This cylinder guides the air piston of a vacuum valve, houses its return spring and ends its 25 mm stroke; 30 are needed a year. From the bonnet's face, where air at up to 6 bar enters, the neighbours are a 79.9 mm spigot 4 mm high, a face O-ring in a groove from 87.1 to 94.9 mm diameter, a piston of 79.6 mm with a rubber seal and a PTFE guide ring whose far end stands at 24 mm when shut, a spring of 60 mm outside diameter reaching to 111 mm, and a cap at 115 mm with a 63.9 mm spigot 4 mm long. Four M8 screws on an 82 mm square run past the outside and clamp cap, cylinder and bonnet together, and the open piston presses on its stop with 2.9 kN of air force less 1.6 kN of spring.

A round part with two coaxial bores suits the lathe: it is turned and bored from aluminium 6061-T6 tube, then hard anodised, because a rubber seal and a PTFE ring rub along it at every stroke. The 80 mm bore ends 49 mm from the bonnet, 25 mm beyond the shut piston, and narrows to 64 mm. This step is the stop, so no extra part is needed. The narrower bore still clears the spring by 2 mm all round and locates the cap. The outside is 98 mm because the end face has to cover the O-ring's groove at 94.9 mm; it leaves 5 mm to the screws. Pressure alone would need far less: 0.6 × 80 / (2 × 9) = 2.7 MPa in the 9 mm wall. A cone at the open end, 81.2 mm narrowing to 80 over 2 mm, leads the piston's seal in.

The model, in build123d:

```python
"""Valve cylinder. The step in its bore ends the stroke."""

from build123d import *

O, X, Y, Z = Vector(0, 0, 0), Vector(1, 0, 0), Vector(0, 1, 0), Vector(0, 0, 1)
VALVE_LEG = 88
VALVE = 100
VALVE_STROKE = 25
SPIGOT = 4
BONNET = 24
SEAL_LEAD = (1.2, 2)  # the cone that leads an O-ring in: across, long
CYLINDER_D = 98
CYLINDER_BORE = 80
SPRING_ROOM = 64
PISTON_LONG = 18
PISTON_WEB = 10
PISTON_GAP = 2
SPRING_FITTED = 95
BONNET_Z = VALVE_LEG + VALVE / 2
CYLINDER_Z = BONNET_Z + BONNET
PISTON_Z = CYLINDER_Z + SPIGOT + PISTON_GAP
SPRING_Z = (PISTON_Z + PISTON_WEB, PISTON_Z + PISTON_WEB + SPRING_FITTED)
VALVE_CAP_Z = SPRING_Z[1] + SPIGOT


def spot(at, way=Z, across=None):
    """A place whose z lies along way and whose x lies along across."""
    way = Vector(way)
    return Location(Plane(Vector(at), x_dir=across if across is not None else Y if abs(way.X) > 0.9 else X, z_dir=way))


def boss(d, at, way, long, mode=Mode.ADD):
    with Locations(*[spot(p, way) for p in (at if isinstance(at, list) else [at])]):
        Cylinder(d / 2, long, align=(Align.CENTER, Align.CENTER, Align.MIN), mode=mode)


def disc(d, z0, z1, mode=Mode.ADD):
    boss(d, (0, 0, min(z0, z1)), Z, abs(z1 - z0), mode)


def bore(d, z0, z1):
    disc(d, z0, z1, Mode.SUBTRACT)


def turned(profile, at=O, way=Z, mode=Mode.ADD):
    """Revolves a profile of (diameter, z)."""
    with BuildPart(mode=Mode.PRIVATE) as body:
        with BuildSketch(Plane.XZ):
            Polygon(*[(d / 2, z) for d, z in profile], align=None)
        revolve(axis=Axis.Z)
    with Locations(*[spot(p, way) for p in (at if isinstance(at, list) else [at])]):
        add(body.part, mode=mode)


CYLINDER_LONG, CYLINDER_STOP = VALVE_CAP_Z - CYLINDER_Z, PISTON_Z + PISTON_LONG + VALVE_STROKE - CYLINDER_Z

with BuildPart() as p:
    disc(CYLINDER_D, 0, CYLINDER_LONG)
    bore(SPRING_ROOM, 0, CYLINDER_LONG)
    turned([(0, 0), (CYLINDER_BORE + SEAL_LEAD[0], 0), (CYLINDER_BORE, SEAL_LEAD[1]), (CYLINDER_BORE, CYLINDER_STOP), (0, CYLINDER_STOP)], mode=Mode.SUBTRACT)

result = p.part
```
